The left side of an indoor robot's body, 100 a year, covers the frame from nose to tail and the front wheel from above. Take the floor under the robot's middle as datum. The front axle is 210 mm ahead and 130 mm up; its 260 mm tyre reaches from 203 to 273 mm out. Brackets on the frame bond to the panel's inner face, 205 mm out. Nose and tail panels end 174.5 mm out and must meet this one with a fillable seam. The deck covers the body from 394 mm up. Under that edge, at mid-length, sits a finger tray 99.2 mm long and 31.6 mm deep. A 22 mm ultrasonic sensor looks forward from ahead of the front tyre, 232 mm out and 168 mm up. A separate fender covers the rear wheel. A light bar wraps round the nose from 304 mm up and ends on the side 290 mm ahead, 324 to 333 mm up; from there this panel's top edge sweeps up to 394 mm. Near the tail, 312 mm behind the middle and 331 mm up, a channel for accessories sits on the outside, held by three countersunk M3 screws from inside. The bumpers reach 312 mm out, and nothing here should pass them.

One large curved skin at 100 a year calls for a cheap one-sided tool, so the panel is 3 mm ABS, thermoformed, trimmed on a router and painted with the bonded body.

The flat side lies 208 mm out, which puts its inner face on the brackets. The front wing is formed in the same sheet and swells to 280 mm, 7 mm beyond the tyre. A 28 mm blend between wing and side gives the hot sheet an easy curve to draw over. The wheel opening has a radius of 147 mm, which leaves 17 mm round the tyre.

The panel wraps round the nose and tail corners and ends 176 mm out, so a 1.5 mm seam remains for filler and takes up trimming tolerance. The notch for the finger tray is 100 x 32 mm, 0.4 mm clear all round. The sensor's hole is drilled square to the wing's skin.

The model, in FreeCAD:

```python
"""Left panel."""

import math
import FreeCAD as App
import Part
from FreeCAD import Vector

CLEARANCE = {3: 3.4, 4: 4.5, 5: 5.5, 6: 6.6, 8: 9, 12: 12.5}
SUNK_HEAD = 2.24  # ISO 10642: head over thread diameter
AXLE_Z, AXLE_Y = 130, 210
SKIN = 3  # wall of the formed panels
HULL_X, SILL_Z, BELT_Z = 208, 72, 394  # silver body: half width, lower and upper edge
SEAM_X = 176  # the body is formed in panels, which are bonded here
NOSE_Y, CHIN_R = -407, 36  # nose at the sill, and its corner
BAR_Y = -395
BAR_R = 70
BAR_Z = 304
BAR_TIP = (-290, 324, 333)  # the light bar's end on the side: y, lower and upper edge
TAIL_Y, TAIL_R, TAIL_Z = 358, 34, 292
ARCH_R = 147  # wheel openings
FLARE = ((160, 186), (256, 180), (280, 160), 60, 10)  # front wing: root, crown and lip (x, radius), crown and lip radius
FLARE_BLEND = 28
BELT, BELT_BENDS = ((-262, 335), (-205, 372), (-150, BELT_Z)), (40, 150, 200)  # the belt line sweeps up from the light bar
REAR_ARCH, REAR_ARCH_BENDS = ((39, 135), (71, 313), (250, 313), (282, TAIL_Z)), (300, 115, 70)
RECESS_L = 100
RECESS_H = 32
RECESS_R = 9
SONAR_D = 22
SONAR_Z = 168
WING_SONAR_X = 232
FITTING_AT = (312, 331)
FITTING_SCREWS = ((-12, -14), (-12, 14), (5, 0))
LEFT = Vector(1, 0, 0)


def inside(before, corner, after, distance):
    """The point within a corner that lies at the distance from both its sides."""
    a, b = (before - corner).normalize(), (after - corner).normalize()
    return corner + (a + b).normalize() * (distance / math.sin(a.getAngle(b) / 2))


def rounded(corners):
    """Edges of a closed outline. Each corner is a point and its radius, 0 if it is sharp."""
    bends = []
    for i, (p, r) in enumerate(corners):
        if r:
            before, after = corners[i - 1][0], corners[(i + 1) % len(corners)][0]
            centre = inside(before, p, after, r)
            a, b = (before - p).normalize(), (after - p).normalize()
            reach = (centre - p).dot(a)
            bends.append((p + a * reach, centre + (p - centre).normalize() * r, p + b * reach))
        else:
            bends.append((p,))
    edges = []
    for i, bend in enumerate(bends):
        edges.append(Part.makeLine(bends[i - 1][-1], bend[0]))
        if len(bend) == 3:
            edges.append(Part.Arc(*bend).toShape())
    return edges


def plan(z, half, front, rear, front_r, rear_r):
    """The left half of a level section with round corners."""
    return rounded([
        (Vector(0, front, z), 0),
        (Vector(half, front, z), front_r),
        (Vector(half, rear, z), rear_r),
        (Vector(0, rear, z), 0),
    ])


def ruled(lower, upper):
    """A straight loft whose flat sides are true planes."""
    faces = [Part.Face(Part.Wire(lower)), Part.Face(Part.Wire(upper))]
    for a, b in zip(lower, upper):
        if isinstance(a.Curve, Part.Line):
            points = [a.Vertexes[0].Point, a.Vertexes[1].Point, b.Vertexes[1].Point, b.Vertexes[0].Point]
            faces.append(Part.Face(Part.makePolygon(points + points[:1])))
        else:
            faces += Part.makeLoft([Part.Wire([a]), Part.Wire([b])], False, True).Faces
    shell = Part.makeCompound(faces)
    shell.sewShape()
    return Part.makeSolid(shell)


def up_the_nose(z, at_sill, at_bar):
    return at_sill + (at_bar - at_sill) * (z - SILL_Z) / (BAR_Z - SILL_Z)


def wing(profile, y, inset, low):
    """A mudguard about the axle at y: half a turn of its profile, with straight legs down to low."""
    root, crown, lip, crown_r, lip_r = profile
    outline = [Vector(x, y + r, AXLE_Z) for x, r in (lip, crown, root)]
    outline += [Vector(x, y - r, AXLE_Z) for x, r in (root, crown, lip)]
    points = [inside(outline[i - 1], p, outline[(i + 1) % len(outline)], inset) for i, p in enumerate(outline)]
    radii = [lip_r - inset, crown_r - inset, 0]

    on_axis = [Vector(points[2].x, y, AXLE_Z), Vector(points[0].x, y, AXLE_Z)]
    half = Part.Face(Part.Wire(rounded(list(zip(points[:3] + on_axis, radii + [0, 0])))))
    arch = half.revolve(Vector(0, y, AXLE_Z), LEFT, 180)

    section = Part.Face(Part.Wire(rounded(list(zip(points, radii + radii[::-1])))))
    legs = section.extrude(Vector(0, 0, low - AXLE_Z))
    return arch.fuse(legs).removeSplitter()


def hull(inset=0):
    """The left half of the silver body as a solid that runs past its trim lines, with the front wing blended in."""
    low, high = SILL_Z - 10, BELT_Z + 10
    lower, upper = [
        plan(z, HULL_X - inset, up_the_nose(z, NOSE_Y, BAR_Y) + inset, TAIL_Y - inset,
             up_the_nose(z, CHIN_R, BAR_R) - inset, TAIL_R - inset)
        for z in (low, high)
    ]
    body = ruled(lower, upper)
    guard = wing(FLARE, -AXLE_Y, inset, low)
    joined = body.fuse(guard).removeSplitter()

    # the blend runs along the edges where the wing leaves the body
    blend = []
    for e in joined.Edges:
        if e.CenterOfMass.z > low + 1 and e.CenterOfMass.x > SEAM_X:
            middle = Part.Vertex(e.valueAt((e.FirstParameter + e.LastParameter) / 2))
            if all(middle.distToShape(s.Shells[0])[0] < 0.01 for s in (body, guard)):
                blend.append(e)
    return joined.makeFillet(FLARE_BLEND + inset, blend)


def wheel_opening(y, length):
    """Round over the axle at y, and open below."""
    bottom = AXLE_Z - ARCH_R - 10
    a, b = Vector(SEAM_X, y - ARCH_R, AXLE_Z), Vector(SEAM_X, y + ARCH_R, AXLE_Z)
    c, d = Vector(SEAM_X, y + ARCH_R, bottom), Vector(SEAM_X, y - ARCH_R, bottom)
    arc = Part.Arc(a, Vector(SEAM_X, y, AXLE_Z + ARCH_R), b).toShape()
    outline = Part.Wire([arc, Part.makeLine(b, c), Part.makeLine(c, d), Part.makeLine(d, a)])
    return Part.Face(outline).extrude(LEFT * length)


def side_outline():
    """Trim line of a side panel."""
    front, rear, (tip_y, tip_low, tip_top) = NOSE_Y - 10, TAIL_Y + 10, BAR_TIP
    corners = [
        ((tip_y, tip_top), 0),
        ((tip_y, tip_low), 0),
        ((BAR_Y + BAR_R, BAR_Z), 0),
        ((front, BAR_Z), 0),
        ((front, SILL_Z), 0),
        ((REAR_ARCH[0][0], SILL_Z), 0),
    ]
    corners += zip(REAR_ARCH, REAR_ARCH_BENDS + (0,))
    corners += [
        ((rear, TAIL_Z), 0),
        ((rear, BELT_Z), 0),
        ((RECESS_L / 2, BELT_Z), 0),
        ((RECESS_L / 2, BELT_Z - RECESS_H), RECESS_R),
        ((-RECESS_L / 2, BELT_Z - RECESS_H), RECESS_R),
        ((-RECESS_L / 2, BELT_Z), 0),
    ]
    corners += zip(BELT[::-1], BELT_BENDS[::-1])
    return Part.Face(Part.Wire(rounded([(Vector(SEAM_X, y, z), r) for (y, z), r in corners])))


def wing_sonar():
    """Square to the front wing's skin."""
    (root_x, root_r), (crown_x, crown_r) = FLARE[:2]
    slope = (root_r - crown_r) / (crown_x - root_x)
    r = root_r - slope * (WING_SONAR_X - root_x)
    rise = math.asin((SONAR_Z - AXLE_Z) / r)
    place = Vector(WING_SONAR_X, -AXLE_Y - r * math.cos(rise), SONAR_Z)
    inward = Vector(-slope, math.cos(rise), -math.sin(rise))
    return Part.makeCylinder(SONAR_D / 2, SKIN + 2, place, inward)


def side_holes():
    holes = [wing_sonar()]
    head = SUNK_HEAD * 3 / 2
    for y, z in FITTING_SCREWS:
        place = Vector(HULL_X - SKIN, FITTING_AT[0] + y, FITTING_AT[1] + z)
        holes.append(Part.makeCylinder(CLEARANCE[3] / 2, SKIN, place, LEFT))
        holes.append(Part.makeCone(head, 0, head, place, LEFT))
    return holes


def side_skin():
    length = 2 * (FLARE[2][0] - SEAM_X)
    trim = side_outline().extrude(LEFT * length).cut(wheel_opening(-AXLE_Y, length))
    return trim.common(hull()).cut(hull(SKIN))


panel = side_skin()
for hole in side_holes():
    panel = panel.cut(hole)

result = panel
Part.show(result)
```
